Screwed onto a spigot by bare hand with up to 5 N m, this part squeezes a rubber sleeve endways onto a 15.88 ± 0.08 mm water pipe that passes through it. Behind the spigot's tip, from 3.5 to 18.5 mm, runs a right-hand, single-start trapezoidal thread, 30 mm outside, 27 mm at the root, with 3 mm pitch, 15° flanks and a 1 mm crest; the free sleeve, 22 mm across with a 45° bevel 1.75 mm wide, stands 4.7 mm beyond the tip, and must end 1.2 mm shorter with 1.5 mm of travel in reserve. The thrust reaches 850 N and the line 82 °C, there is room for 45 mm across and 16 mm beyond the tip, and the shop, which must make 200,000 a year, has no unscrewing or collapsing mould cores.

At this number the part is injection moulded, in CPVC 4120 (chlorinated PVC) for the hot line. Without an unscrewing core the bore is moulded plain, and the thread is turned afterwards.

The tool runs out into a relief of 30.7 mm, just over the thread's 30.5 mm major diameter. With a 35 mm cap the wall there would be 2.1 mm, and 850 N over 221 mm² would give a mean 3.8 MPa. That is about 12% over the 3.4 MPa (500 psi) that CPVC 4120 is allowed under lasting load at 82 °C, and bending comes on top. So the smooth cap is 37 mm, and the band and ribs go with it at 38 and 41 mm: the wall is 3.1 mm, and 850 N over 334 mm² gives 2.5 MPa. That leaves 0.9 MPa for the bending, which is likely to be more, as the cone takes the thrust nearly 7 mm inside the middle of the wall. So before the mould is ordered, a sample nut, turned from CPVC 4120, must hold 850 N at 82 °C for 1,000 hours without a crack. If it fails, the end wall must thicken outward, where 9 mm of the room is still free. The side of the relief that carries the thrust is one 3 mm radius, to avoid a sharp corner.

A 45° cone meets the sleeve's bevel and narrows to the 18.5 mm pipe hole, which leaves about 1.3 mm round the pipe. The shoulder at the cone's wide end is 21.5 mm from the mouth. It stands 1.5 mm off the spigot's tip when hand-tight and is the last stop.

Twelve ribs, 41 mm across, bring the finger force at 5 N m to 244 N. The mouth is 32 mm wide with a lead-in 49° from the face, to find the thread easily.

The model, in CadQuery:

```python
"""Nut."""

from math import radians, tan
import cadquery as cq

DRAFT = 0.6
CORNER_R = 0.4
THREAD_D = 30
ROOT_D = 27
PITCH = 3
THREAD_AT = 25.5  # start of the ridge, from the middle of the body
TURNS = 5
FLANK = 15
GROOVE_W = 1.2  # floor of the nut's groove
THREAD_PLAY = 0.5  # on the diameter
TAKE_UP = 1.5  # further travel up to the body's tip, in reserve for tolerance and set
BODY_L = 88
NUT_D = 37  # leaves 3.1 mm of wall round the relief
NUT_L = 27
NUT_EDGE_R = 3.5
BAND_D = 38
BAND_L = 17
RIBS = 12
OVER_RIBS = 41
RIB_R = 1.3
RIB_BLEND = 1
HOLE_D = 18.5  # clears the CTS pipe
END_WALL = 3.5
MOUTH_D = 32
MOUTH_L = 1.5
INSIDE_DRAFT = 4
LEAD_IN = 45  # degrees from the face, before the drafts steepen it to 49
RELIEF_D = 30.7  # the thread is turned into a hidden relief, not moulded on an unscrewing core
RELIEF_AT = 15  # its floor begins under the ribbed band; a 45 degree side blunts the last turn
RELIEF_W = 3  # its floor
RELIEF_R = 3  # the side toward the end wall carries the gasket's thrust, so it has no corner
STOP_R = 0.7  # at the root of the stop shoulder
NUT_AT = 24  # the nut's mouth, from the middle of the body
STOP_DEPTH = BODY_L / 2 + TAKE_UP - NUT_AT  # the shoulder inside the nut, from its mouth
RELIEF_END = RELIEF_AT + RELIEF_W
MINOR_D = ROOT_D + THREAD_PLAY
MAJOR_D = THREAD_D + THREAD_PLAY


def slope(length, angle=DRAFT):
    return length * tan(radians(angle))


def screwed(angle):
    """A move along the thread."""
    return cq.Location((0, 0, PITCH * angle / 360), (0, 0, 1), angle)


def thread_section(tip_d, tip_w):
    """The trapezoid in the XZ plane, with its foot a little under the root."""
    foot, tip = ROOT_D / 2 - 0.3, tip_d / 2
    half = tip_w / 2 + slope(tip - foot, FLANK)
    points = [(foot, -half), (tip, -tip_w / 2), (tip, tip_w / 2), (foot, half)]
    return cq.Workplane("XZ").polyline(points).close()


def thread_turn(section):
    return section.sweep(cq.Wire.makeHelix(PITCH, PITCH, THREAD_D / 2), isFrenet=True)


def turned(points, corners):
    """A solid turned about Z from a profile in the XZ plane, with the given corners rounded."""
    profile = cq.Sketch().polygon([*points, points[0]])
    for (x, z), radius in corners:
        nearest = cq.selectors.NearestToPointSelector((x, z, 0))
        profile = profile.reset().vertices(nearest).fillet(radius)
    return cq.Workplane("XZ").placeSketch(profile.reset()).revolve()


def nut_blank():
    """The nut as moulded, mouth on z = 0, with a plain bore where the thread goes."""
    wall = NUT_L - END_WALL
    cone = HOLE_D / 2 + wall - STOP_DEPTH  # where the cone runs out into the stop shoulder
    lead_in = MOUTH_L + slope((MOUTH_D - MINOR_D) / 2, LEAD_IN)
    rib = cq.Wire.makeCircle(RIB_R, cq.Vector(0, 0, 0), cq.Vector(0, 0, 1))
    # ribbed band
    outline = (
        cq.Sketch()
        .circle(BAND_D / 2)
        .parray(OVER_RIBS / 2 - RIB_R, 0, 360, RIBS)
        .face(rib, angle=180)
        .reset()
        .clean()
        .vertices()
        .fillet(RIB_BLEND)
        .reset()
    )
    band = cq.Workplane("XY").placeSketch(outline).extrude(BAND_L, taper=DRAFT)
    # smooth cap
    cap = (
        cq.Workplane("XY", origin=(0, 0, BAND_L))
        .circle(NUT_D / 2)
        .extrude(NUT_L - BAND_L, taper=DRAFT)
        .edges(">Z")
        .fillet(NUT_EDGE_R)
    )
    # mouth, bore, stop shoulder, 45 degree pressing cone and pipe hole
    inside = turned(
        [
            (0, 0),
            (MOUTH_D / 2, 0),
            (MOUTH_D / 2 - slope(MOUTH_L, INSIDE_DRAFT), MOUTH_L),
            (MINOR_D / 2 + slope(STOP_DEPTH - lead_in), lead_in),
            (MINOR_D / 2, STOP_DEPTH),
            (cone, STOP_DEPTH),
            (HOLE_D / 2, wall),
            (HOLE_D / 2 + slope(END_WALL), NUT_L),
            (0, NUT_L),
        ],
        [
            ((MOUTH_D / 2, MOUTH_L), CORNER_R),
            ((MINOR_D / 2, STOP_DEPTH), STOP_R),
            ((cone, STOP_DEPTH), CORNER_R),
        ],
    )
    return (
        band.union(cap)
        .cut(inside)
        .faces(">Z")
        .edges(cq.selectors.RadiusNthSelector(0))
        .fillet(CORNER_R)
    )


blank, groove = nut_blank(), thread_turn(thread_section(MAJOR_D, GROOVE_W))
side = RELIEF_AT - (RELIEF_D - ROOT_D) / 2
# relief, and the thread from the mouth into it
relief = turned(
    [
        (0, side),
        (ROOT_D / 2, side),
        (RELIEF_D / 2, RELIEF_AT),
        (RELIEF_D / 2, RELIEF_END + RELIEF_R),
        (0, RELIEF_END + RELIEF_R),
    ],
    [((RELIEF_D / 2, RELIEF_END + RELIEF_R), RELIEF_R)],
)
nut = blank.cut(relief)
for k in range(TURNS):
    place = cq.Location((0, 0, THREAD_AT - NUT_AT)) * screwed(360 * k - 45)
    nut = nut.cut(cq.Workplane(obj=groove.val().moved(place)))

result = nut
```
